Players chalk their scores on the inside of a dart cabinet's door. Each of the two doors needs a writing surface with room for a dozen lines of 25 mm figures in two columns, wiped clean many times an evening. When it wears out, the owner should be able to change it with a screwdriver.

The door is 18 mm MDF, 305.75 mm wide and 605 mm high. Measured from its hinge edge, the hinges reach in 30 mm and a knob screw sits at 286 mm, at mid-height. With the door shut, stored darts come within 12.5 mm of its inner face and the board's fittings within 10.5 mm. Fixings are 2.9 x 16 pan-head screws, with heads 2.4 mm high. The only load is a hand with chalk or eraser. We build 12,000 a year.

A separate panel can be replaced without touching the door, so this is a plain 202 x 398 mm rectangle of 4 mm MDF, routed from sheet and painted dark to take chalk. A dozen 25 mm lines need 300 mm, which leaves room for names at the top.

Centred on the door, it starts 52 mm from the hinge edge, 22 mm clear of the hinges, and ends 32 mm short of the knob screw. At 4 mm thick it leaves 8.5 mm to the nearest dart with the door shut. The screw heads bring the total to 6.4 mm, still inside the 10.5 mm limit.

Four 3.2 mm holes, 10 mm in from the edges, pass the 2.9 mm screws freely. The door backs the panel all over, so a hand's pressure can't bend it and four corners are enough.

The model, in CadQuery:

```python
"""Scoreboard. The origin is the middle of its writing face, 152.9 mm from the door's hinge edge; z points away from the door."""

import cadquery as cq

SCORE_W, SCORE_H, SCORE_INSET = 202, 398, 10
SCORE_T = 4
SCORE_HOLES = [(i * (SCORE_W / 2 - SCORE_INSET), j * (SCORE_H / 2 - SCORE_INSET)) for i in (-1, 1) for j in (-1, 1)]
SCORE_HOLE = 3.2

result = (
    cq.Workplane("XY")
    .rect(SCORE_W, SCORE_H)
    .pushPoints(SCORE_HOLES)
    .circle(SCORE_HOLE / 2)
    .extrude(-SCORE_T)
)
```
